Balls of 40 mm lie on this floor, and a rotor of 132.6 mm, its top at height 33.5, sweeps them to a hole; heights are from the mounting face of the gear motor hung below, y points back. The motor has M3 threads at (±9, 8) and (±9, −25) and a 12 mm hexagon coupling that must pass upward; a 42 mm chute mouth lies at (0, 40), height −23.2, falling 10° to the rear; and 6.2 mm bosses with pilots for ST2.9 screws stand at height 21, radius 86, at 45°, 135°, 215° and 325°, in a funnel 108 mm in radius at height 40 and widening upward. A soft guard, 46 mm wide, is screwed on at (±12, 83) with its underside at 43.5, and a wire connector, 8.2 x 24 x 5.8, hangs at (48, 12); a hand may press with 100 N, the motor gives up to 1 N m, and 20,000 are made a year.

Every ball must end up in the rotor, so the floor is a well with a sloping dish round it, moulded in ABS. The well's floor is 2.5 mm thick and its wall clears the rotor by 1.7 mm. The dish slopes 12° out to 107.5 mm radius. Its inner edge stands 0.8 mm above the rotor, so that no ball rests in the gap.

The drop tube narrows from 43 mm to the chute's 42 mm, with a flared mouth. Its end is cut parallel to the chute's mouth, 1.5 mm off.

Four screw wells in the dish sit over the funnel's bosses, which take the 100 N from below. Their uneven angles allow only one position. A 14.6 mm hole passes the coupling, and the motor's screws are countersunk to stay clear of the rotor. Two clips underneath hold the connector; two bosses and a rib carry the guard.

CAD program (build123d, mm):

```python
"""Feed floor. The origin lies on the rotor's axis, 245 mm below the gear motor's mounting face."""

from functools import cache
from math import cos, hypot, radians, sin, tan
from build123d import *

WALL = 2
DRAFT, FINE_DRAFT = 1, 0.6  # on walls; on core pins, ribs and seats
SHUT_OFF = 3  # the lean of edges along which the mould's cavity shuts on its core
CORNER_R, ROOT_R = WALL / 2, WALL / 4  # in the inside corners between walls; at the roots of ribs and bosses
PLAY = 0.2
PILOT, CLEAR, BOSS = 2.3, 3.3, 6.2  # for ST2.9 thread-forming screws
PILOT_DEPTH = 9
WELL, WELL_WALL = 6.2, 1.6  # a screw's well at its floor
CUP_H, LEAD_IN = 1.5, 15  # the tapered cup that locates a piece on a boss
OUTLET_Z = 183
ELEVATION, NIP_Y, MOUTH_Y = 6, -20, -81
NIP_Z = OUTLET_Z - (NIP_Y - MOUTH_Y) * tan(radians(ELEVATION))
DROP_GAP = 1.5
POCKET_AT, CHUTE_TURN = 40, 86
CHUTE_R = (POCKET_AT - NIP_Y) / (sin(radians(ELEVATION)) + sin(radians(CHUTE_TURN - ELEVATION)))
FLOOR_Z, FLOOR_T = 245, 2.5
FLOOR_TOP = FLOOR_Z + FLOOR_T
THROAT_R, DISH_R, DISH_SLOPE = 67.5, 107.5, 12
DISH_STEP = 0.8  # its edge stands over the rotor, so that no ball rests in the gap between them
DISH_SCREW_AT, DISH_SEAT = 86, 266
DISH_SCREW_ANGLES = (45, 135, 215, 325)  # uneven, so that the floor seats only with its drop tube over the chute
DROP_D, DROP_WALL, DROP_Z, DROP_FLARE = 41.8, 1.8, 217, 2
ROTOR_HUB_H = 30
ROTOR_HUB_Z = FLOOR_Z + 1.5
HUB_HOLE = 14.6
ROTOR_TOP = ROTOR_HUB_Z + ROTOR_HUB_H + WALL
SHIELD_Z = 293
SHIELD_PITCH = 12
SHIELD_W = 46
SHIELD_SEAT, SHIELD_SCREWS = SHIELD_Z - 4.5, [(-SHIELD_PITCH, 83), (SHIELD_PITCH, 83)]
SHIELD_RIB_Y = 100
WORM_BOX_L = 46  # gearbox length
WORM_END = 14.5  # from the shaft to the gearbox's far end
WORM_HX = 33  # fixing holes, along the gearbox
WORM_HY = 18  # fixing holes, across
GEARBOX_HOLES = [(WORM_END - WORM_BOX_L / 2 + x * WORM_HX / 2, y * WORM_HY / 2) for x in (-1, 1) for y in (-1, 1)]
M3_CLEAR = 3.4
COUPLING, COUPLING_AT, CLIP = (8.2, 24, 5.8), (48, 12), (1.4, 5, 0.6)  # clip: thickness, width, barb
BASE = (Align.CENTER, Align.CENTER, Align.MIN)
LAUNCHER = Pos(0, NIP_Y, NIP_Z) * Rot(-ELEVATION, 0, 0)


def polar(radius, *angles):
    return [(radius * cos(radians(a)), radius * sin(radians(a))) for a in angles]


DISH_SCREWS = polar(DISH_SCREW_AT, *DISH_SCREW_ANGLES)


def pin(d, root, tip, draft=DRAFT, mode=Mode.ADD):
    """A round boss, or a cored hole, along Z: d across at its tip and wider toward its root."""
    height = abs(tip - root)
    with Locations(Location((0, 0, root), (0 if tip > root else 180, 0, 0))):
        if draft:
            Cone(d / 2 + height * tan(radians(draft)), d / 2, height, align=BASE, mode=mode)
        else:
            Cylinder(d / 2, height, align=BASE, mode=mode)


def hole(d, start, end):
    pin(d, start, end, 0, Mode.SUBTRACT)


def pilot(d, mouth, end, mode=Mode.SUBTRACT):
    """A deep cored hole, d across at its mouth."""
    pin(d - 2 * abs(end - mouth) * tan(radians(FINE_DRAFT)), mouth, end, FINE_DRAFT, mode)


def cup(boss, seat, way, mode=Mode.SUBTRACT):
    """The tapered recess that takes a boss's tip; it opens upward (1) or downward (-1)."""
    pin(boss + PLAY, seat + way * CUP_H, seat, LEAD_IN, mode)


def prism(outline, root, tip, draft=DRAFT, mode=Mode.ADD, tip_r=0):
    """An outline drawn along Z: true to size at its root and narrower toward its tip, whose edges may be rounded."""
    face = outline.face().moved(Pos(0, 0, root))
    face = face if (tip - root) * face.normal_at().Z > 0 else -face
    solid = Solid.extrude_taper(face, (0, 0, tip - root), draft) if draft else Solid.extrude(face, (0, 0, tip - root))
    if tip_r:
        solid = solid.fillet(tip_r, level(solid.edges(), tip))
    add(solid, mode=mode)


def level(edges, z):
    """Those of the edges that lie at a height."""
    return edges.filter_by_position(Axis.Z, z - 0.01, z + 0.01)


def corners(shape, room=False):
    """The sharp inside corners of a piece, or the edges of its room that leave such corners."""
    sides = {}
    for face in shape.faces():
        for edge in face.edges():
            sides.setdefault(edge, []).append(face.normal_at(edge @ 0.5))
    way = -1 if room else 1
    return ShapeList(edge for edge, normals in sides.items() if way * normals[-1].cross(normals[0]).dot(edge % 0.5) > 0.4)


def oblong(width, length, x=0, y=0, corner=0):
    with BuildSketch() as outline:
        with Locations((x, y)):
            RectangleRounded(width, length, corner) if corner else Rectangle(width, length)
    return outline.sketch


def turned(*points, arc=360, start=0, mode=Mode.ADD):
    """An outline of (radius, height) corners, revolved about Z. A third number rounds its corner."""
    with BuildSketch(Plane.XZ.rotated((0, 0, start))) as outline:
        Polygon(*(corner[:2] for corner in points), align=None)
        for r, z, blend in (corner for corner in points if len(corner) == 3):
            fillet(outline.vertices().sort_by_distance((r, z, 0))[0], blend)
    revolve(outline.sketch, Axis.Z, arc, mode=mode)


def chute_point(turn, radius=CHUTE_R):
    """(y, z) on the chute's bend, so many degrees up from its lower end."""
    return radius * sin(radians(turn)), CHUTE_R - radius * cos(radians(turn))


def dish_height(radius):
    return ROTOR_TOP + DISH_STEP + (radius - THROAT_R - 0.5) * tan(radians(DISH_SLOPE))


def drop_tube(d):
    """The tube from the drop hole to just above the chute's sloping mouth, solid."""
    mouth = LAUNCHER * Pos(0, *chute_point(CHUTE_TURN)) * Rot(CHUTE_TURN - 90, 0, 0)
    with BuildPart() as tube:
        with Locations((0, POCKET_AT)):
            pin(d, FLOOR_Z + 1, DROP_Z, 1.3)
        split(bisect_by=Plane(mouth).offset(DROP_GAP))
    return tube.part


def clip_taper(*profile):
    """A side view (x, z) at the connector's clip, made as wide as the clip, which widens toward the floor."""
    seat = FLOOR_Z - COUPLING[2]
    with BuildPart() as taper:
        with BuildSketch(Plane.XZ):
            Polygon(*profile, align=None)
        extrude(amount=CLIP[1], both=True)
        with BuildSketch(Plane.YZ):
            with Locations((0, FLOOR_TOP)):
                Trapezoid(CLIP[1] + 2 * (FLOOR_TOP - seat) * tan(radians(SHUT_OFF)), 2 * COUPLING[2], 90 - SHUT_OFF, rotation=180, align=(Align.CENTER, Align.MIN))
        extrude(amount=COUPLING[0], mode=Mode.INTERSECT)
    return taper.part


def clip_window():
    """The way through the floor and down to a clip's barb, by which the core forms it."""
    side, seat, barb = (COUPLING[0] + PLAY) / 2, FLOOR_Z - COUPLING[2], CLIP[2]
    return clip_taper((side, seat), (side, FLOOR_TOP), (side - 2 * barb - (FLOOR_TOP - seat) * tan(radians(SHUT_OFF)), FLOOR_TOP), (side - 2 * barb, seat))


@cache
def make_feed_floor():
    middle = dish_height(hypot(*SHIELD_SCREWS[0])) - WALL / 2
    with BuildPart() as floor:
        with Locations(*DISH_SCREWS):  # the screw wells end within the sloping dish
            pin(WELL + 2 * WELL_WALL, dish_height(DISH_SCREW_AT), DISH_SEAT - CUP_H)
        turned((THROAT_R, dish_height(THROAT_R) - WALL / 2), (DISH_R, dish_height(DISH_R) - WALL / 2), (THROAT_R, dish_height(DISH_R)), mode=Mode.SUBTRACT)
        turned((0, FLOOR_Z), (THROAT_R + WALL, FLOOR_Z, CORNER_R + WALL), (THROAT_R + WALL + 0.5, dish_height(THROAT_R + WALL + 0.5) - WALL, CORNER_R), (DISH_R, dish_height(DISH_R) - WALL),
               (DISH_R, dish_height(DISH_R)), (THROAT_R + 0.5, ROTOR_TOP + DISH_STEP), (THROAT_R, FLOOR_TOP, CORNER_R), (0, FLOOR_TOP))
        add(drop_tube(DROP_D + 2 * DROP_WALL))
        fillet(level(corners(floor), FLOOR_Z), CORNER_R)
        with Locations(*SHIELD_SCREWS):
            pin(BOSS, middle, SHIELD_SEAT + CUP_H)
        prism(oblong(SHIELD_W, 1.5, 0, SHIELD_RIB_Y), dish_height(SHIELD_RIB_Y) - WALL / 2, SHIELD_SEAT)  # carries the back of the shield
        fillet(corners(floor), ROOT_R)
        with Locations((0, POCKET_AT)):
            pin(DROP_D, FLOOR_TOP, DROP_Z, 1.3, Mode.SUBTRACT)
            pin(DROP_D + 0.8, FLOOR_TOP, FLOOR_TOP - DROP_FLARE - 0.3, 45, Mode.SUBTRACT)
        with Locations(*DISH_SCREWS):
            cup(BOSS, DISH_SEAT, -1)
            pin(WELL, dish_height(DISH_R), DISH_SEAT + WALL, mode=Mode.SUBTRACT)
            hole(CLEAR, DISH_SEAT, DISH_SEAT + WALL)
        with Locations(*SHIELD_SCREWS):
            pin(BOSS, middle, SHIELD_SEAT - PILOT_DEPTH, FINE_DRAFT)
            pilot(PILOT, SHIELD_SEAT + CUP_H, SHIELD_SEAT + CUP_H - PILOT_DEPTH)
        thickness, _, barb = CLIP
        side, seat = (COUPLING[0] + PLAY) / 2, FLOOR_Z - COUPLING[2]
        clip = clip_taper((side + thickness, FLOOR_Z), (side, FLOOR_Z), (side, seat), (side - barb, seat), (side + 0.3, seat - 2), (side + thickness - 0.2, seat - 2))
        with Locations(COUPLING_AT), PolarLocations(0, 2):  # two clips hold the wire connector
            add(clip)
            add(clip_window(), mode=Mode.SUBTRACT)
        hole(HUB_HOLE, FLOOR_Z, FLOOR_TOP)
        with Locations(Location((0, 0, FLOOR_TOP), (0, 0, 90))), Locations(*GEARBOX_HOLES):
            CounterSinkHole(M3_CLEAR / 2, 3.36, FLOOR_T, 90)  # for ISO 10642 M3
    return floor.part


result = make_feed_floor()
```
